Water-cooled body for one two-stroke cylinder, 80 a year, with z along the bore from the crankcase face. An iron liner, 52.09 mm outside up to z = 64 and 56 mm from there to 85, is shrunk in and clocked by a 2 mm pin at 28 mm radius; its ports are an 18 mm intake at z = 29 toward +x, a 20 × 16 mm exhaust at z = 53 toward −x, and at ±y two 16 × 8 mm transfers at z = 48.5, aimed 35° toward +x and fed from crankcase mouths that reach y = ±32. Flanges bolt on at x = ±35 with M5 screws at y = ±18, dowels of 4 mm stand at ±(30, 17), four M5 bolts at (±27, ±27) clamp a 70 mm square head at z = 85 with a 63 mm water O-ring, and R1/8 hose elbows enter at ±y; peak pressure is 42 bar.

The iron liner takes the wear, so the body can be 6061-T6, which is light and leads heat away. It is milled from bar, mostly from its two ends, so I keep the water jacket and the transfer passages open to one of them.

From the top, a 62 mm bore down to z = 64 leaves a water gap of 3 mm round the liner's collar, 21 mm high. Its floor carries the collar and the clocking pin. Bosses at 40 mm radius give the hose threads 9 mm of wall at z = 75.

From below, the transfer passages rise to z = 54. Their +x walls slant by 35°, in line with the ports, so the charge is not turned sideways there as it enters. The 6.5 mm corners leave the −x walls round, so on that side only the port in the liner's 3 mm wall aims the charge. Outside them 3 mm of wall remains.

Below z = 58 only the port faces and the passage walls stand. The head bolts run free beside them, which saves metal and weight.

Water does not reach round the exhaust port, whose top is 3 mm under the jacket's floor. Its temperature has to be tested.

The part in build123d (millimetres):

```python
"""Cylinder. Along z from the crankcase: intake toward +x, exhaust toward -x, a transfer passage on each other side, and the water jacket on top."""

import math
from build123d import *

PITCH = {3: 0.5, 4: 0.7, 5: 0.8, 6: 1, 8: 1, 10: 1, 12: 1}  # ISO threads; M8 to M12 have the fine pitch
CLEAR = {3: 3.4, 4: 4.5, 5: 5.5, 6: 6.6}
LEAD = 0.5
SLIP = 0.02
BORE = 46
CASE_FILLET = 6.5
FOOT_DOWEL = (30, 17)
DOWEL_DEPTH = 7
TRANSFER_OUT = 32
TRANSFER_TOP = 54
BLOCK_W, BLOCK_L, BLOCK_BOLT, LINER_D, LINER_TOP_D, JACKET_D, JACKET_Z = 70, 85, 27, 52, 56, 62, 64
BLOCK_WAIST, BLOCK_WAIST_TOP = (48, 31), 58  # below the jacket only the port faces and the walls of the transfer passages stand
LINER_PIN = (2, 8)
INTAKE, EXHAUST, EXHAUST_CORNER, PORT_SCREW = (18, 29), (20, 16, 53), 4, 18  # diameter and height; width, length and height
TRANSFER_AIM = 35
PASSAGE_W, PASSAGE_FROM = 18, 14
COOLANT_R, COOLANT_Z = 40, 75  # the cylinder lies flat in the engine, with y upright: water enters the jacket at its lowest point, and leaves with the air at its highest
G18 = (9.728, 0.907, 8.8, 9)  # G1/8 coolant ports: diameter, pitch, core, depth
PORT_THREAD = 11
DOWEL_D = 4
HIGH = (Align.CENTER, Align.CENTER, Align.MAX)
X, Y, Z = Vector(1, 0, 0), Vector(0, 1, 0), Vector(0, 0, 1)


def sin(degrees):
    return math.sin(math.radians(degrees))


def cos(degrees):
    return math.cos(math.radians(degrees))


def tan(degrees):
    return math.tan(math.radians(degrees))


def facing(point, way):
    """A place at point whose z points along way."""
    return Plane(origin=point, z_dir=way).location


def outline(points, plane=Plane.XZ, corner=0):
    """A closed sketch through points."""
    with BuildSketch(plane) as sketch:
        with BuildLine():
            Polyline(*points, close=True)
        make_face()
        if corner:
            fillet(sketch.vertices(), corner)
    return sketch.sketch


def blended(sketch, r):
    """The sketch with a radius r in each inside corner."""
    def inside(vertex):
        a, b = [e for e in sketch.edges() if any((Vector(v) - Vector(vertex)).length < 1e-5 for v in e.vertices())][:2]
        ways = [e.tangent_at(0) if (e @ 0 - Vector(vertex)).length < 1e-5 else -e.tangent_at(1) for e in (a, b)]
        return (ways[0] + ways[1]).length > 0.02 and not sketch.faces()[0].is_inside(Vector(vertex) + (ways[0] + ways[1]).normalized() * 0.2)
    face = sketch.faces()[0]
    return face.fillet_2d(r, [v for v in face.vertices() if inside(v)])


def drill(places, d, depth):
    """Holes from each place, down its z."""
    with Locations(*places):
        Cylinder(d / 2, depth, align=HIGH, mode=Mode.SUBTRACT)


def tap(places, d, depth):
    """Blind threads, drilled three pitches deeper."""
    drill(places, d, depth)
    drill(places, d - PITCH[d], depth + 3 * PITCH[d])


def lead_in(places, d):
    """Chamfers at the mouths of bores."""
    with Locations(*places):
        Cone(d / 2, d / 2 + LEAD, LEAD, align=HIGH, mode=Mode.SUBTRACT)


def on(points, z):
    return [(x, y, z) for x, y in points]


def turned(point, angle):
    return (point[0] * cos(angle) - point[1] * sin(angle), point[0] * sin(angle) + point[1] * cos(angle))


BLOCK_BOLTS = [(x, y) for x in (-BLOCK_BOLT, BLOCK_BOLT) for y in (-BLOCK_BOLT, BLOCK_BOLT)]


def block_outline():
    with BuildSketch() as sketch:
        RectangleRounded(BLOCK_W, BLOCK_W, BLOCK_W / 2 - BLOCK_BOLT)
    return sketch.sketch


def jacket_outline():
    """With a boss for a hose elbow on each y side."""
    with BuildSketch() as sketch:
        Circle(COOLANT_R)
        Rectangle(2 * BLOCK_BOLT, 2 * COOLANT_R + 2, mode=Mode.INTERSECT)
        add(block_outline())
    return blended(sketch.sketch, 12)


def block_waist():
    ports, transfers = BLOCK_WAIST
    with BuildSketch() as sketch:
        Rectangle(BLOCK_W, ports)
        Rectangle(transfers, BLOCK_W)
    return blended(sketch.sketch, CASE_FILLET)


def transfer_passage(side):
    """Its +x wall lies in line with the port that it feeds; the corner radius rounds the -x wall."""
    half = PASSAGE_W / 2 / cos(TRANSFER_AIM)
    corners = [((BORE / 2 - y) * tan(TRANSFER_AIM) + way * half, side * y) for y, way in ((PASSAGE_FROM, -1), (PASSAGE_FROM, 1), (TRANSFER_OUT, 1), (TRANSFER_OUT, -1))]
    return outline(corners, Plane.XY, CASE_FILLET)


def exhaust_port():
    with BuildSketch(Plane.YZ) as sketch:
        with Locations((0, EXHAUST[2])):
            RectangleRounded(*EXHAUST[:2], EXHAUST_CORNER)
    return sketch.sketch


INTAKE_PORT = facing((BLOCK_W / 2, 0, INTAKE[1]), X)
PORT_SEATS = [facing((side * BLOCK_W / 2, y, z), X * side) for side, z in ((1, INTAKE[1]), (-1, EXHAUST[2])) for y in (-PORT_SCREW, PORT_SCREW)]
COOLANT_PORTS = [facing((0, side * COOLANT_R, COOLANT_Z), Y * side) for side in (-1, 1)]
FOOT_DOWELS, LINER_PIN_AT = [FOOT_DOWEL, turned(FOOT_DOWEL, 180)], (LINER_TOP_D / 2, 0, JACKET_Z)

with BuildPart() as block:
    extrude(block_waist(), BLOCK_WAIST_TOP, dir=Z)
    extrude(Pos(0, 0, BLOCK_WAIST_TOP) * jacket_outline(), BLOCK_L - BLOCK_WAIST_TOP, dir=Z)
    drill([(0, 0, BLOCK_L)], LINER_D, BLOCK_L)
    drill([(0, 0, BLOCK_L)], JACKET_D, BLOCK_L - JACKET_Z)
    lead_in([(0, 0, JACKET_Z)], LINER_D)
    drill([LINER_PIN_AT], LINER_PIN[0], LINER_PIN[1] / 2)
    for side in (-1, 1):
        extrude(transfer_passage(side), TRANSFER_TOP, dir=Z, mode=Mode.SUBTRACT)
    drill(on(BLOCK_BOLTS, BLOCK_L), CLEAR[5], BLOCK_L - BLOCK_WAIST_TOP)
    drill([facing(place, -Z) for place in on(FOOT_DOWELS, 0)], DOWEL_D + SLIP, DOWEL_DEPTH)
    drill([INTAKE_PORT], INTAKE[0], BLOCK_W / 2)
    extrude(exhaust_port(), BLOCK_W, dir=-X, mode=Mode.SUBTRACT)
    drill(COOLANT_PORTS, G18[0], G18[3] + 2)
    tap(PORT_SEATS, 5, PORT_THREAD)

result = block.part
```
